Where a shaker's tray is carried through the deck of its case, spilt liquid must not follow the support down into the drive. One cap guards each support. Millimetres; z = 0 at the support's top.

- Support: a hexagon, 7 across flats, which moves in a circle of 1.5 radius at up to 1,200 rpm.
- Tray, fixed to the support: underside at z 3, with a dimple down to z 0, 10 across at the bottom and with 45° sides.
- Deck: a fixed collar, 20 bore and 24 outside, top at z 0; the deck round it lies at z -5.
- The cap moves with the support and must never touch the collar.
- It goes on by hand, without tools, before the tray.
- It meets water, culture media and 70% ethanol.
- 12,000 a year.

The cap works as a small roof that travels with the support. Its hub is 10 mm deep with a hexagonal hole of 6.8 mm, so it grips the 7 mm support by stretch and needs no fixing. The stretch is only 3%, so a thumb pushes it on. A 45° seat in the top fits the tray's dimple, and the screwed-down tray closes on it.

From there a 1.5 mm roof runs out over the collar, 1.5 mm above its rim. The skirt hangs 1.5 mm below the rim, so drips fall outside the collar. Its inside radius is 15 mm: 12 mm for the collar's radius, 1.5 mm for the orbit and 1.5 mm to spare. The skirt's edge stays 3.5 mm above the deck.

These gaps hold only with the hub's top level with the support's, and nothing on the hexagon itself stops a cap there: with a 3 mm hub, a push 1.5 mm too far sets the roof rubbing on the collar, and the tray cannot lift it. So the hub reaches down to the drive plate, which carries the support 10 mm below its top and moves with it. Press the cap on until it stands on the plate. On its way down the hub keeps 2.5 mm clear of the collar's bore, all round the orbit. Its length is held between 10 and 10.5 mm, never under, so that the tray, as it is screwed down, always closes on the seat.

Nitrile rubber bears water and ethanol wiping, and it stretches over the hexagon. The cap is pressed in a shut mould that parts at the skirt's edge.

The model, in FreeCAD:

```python
"""Drip cap. z = 0 is the stand-off's top; the cap seals on the tray's dimple and sheds what runs down it outside the deck's collar."""

import math

import FreeCAD as App
import Part
from FreeCAD import Vector

COLLAR_BORE = 20
COLLAR_WALL = 2
THROW = 1.5
STANDOFF_FLATS = 7
STANDOFF_H = 10  # above the drive plate; the hub stands on the plate, which stops the cap at its height
CAP_T, CAP_PLAY, CAP_GRIP = 1.5, 1.5, 0.2  # drip caps: wall, room round the collars, squeeze on the stand-offs
DIMPLE_D, DIMPLE_H = 10, 3

seat, skirt, under = DIMPLE_D / 2, COLLAR_BORE / 2 + COLLAR_WALL + THROW + CAP_PLAY, DIMPLE_H - CAP_T

profile = [(0, 0), (0, -STANDOFF_H), (seat + 1, -STANDOFF_H), (seat + 1, -1), (seat + 2 + under, under), (skirt, under), (skirt, -CAP_T),
           (skirt + CAP_T, -CAP_T), (skirt + CAP_T, DIMPLE_H), (seat + DIMPLE_H, DIMPLE_H), (seat, 0), (0, 0)]
cap = Part.Face(Part.makePolygon([Vector(x, 0, z) for x, z in profile]))
cap = cap.revolve(Vector(0, 0, 0), Vector(0, 0, 1), 360)

corner = (STANDOFF_FLATS - CAP_GRIP) / 2 / math.cos(math.radians(30))
angles = [math.radians(30 + 60 * i) for i in range(6)]
points = [Vector(corner * math.cos(a), corner * math.sin(a), 0) for a in angles]
socket = Part.Face(Part.makePolygon(points + points[:1])).extrude(Vector(0, 0, -STANDOFF_H))

result = cap.cut(socket)
Part.show(result)
```
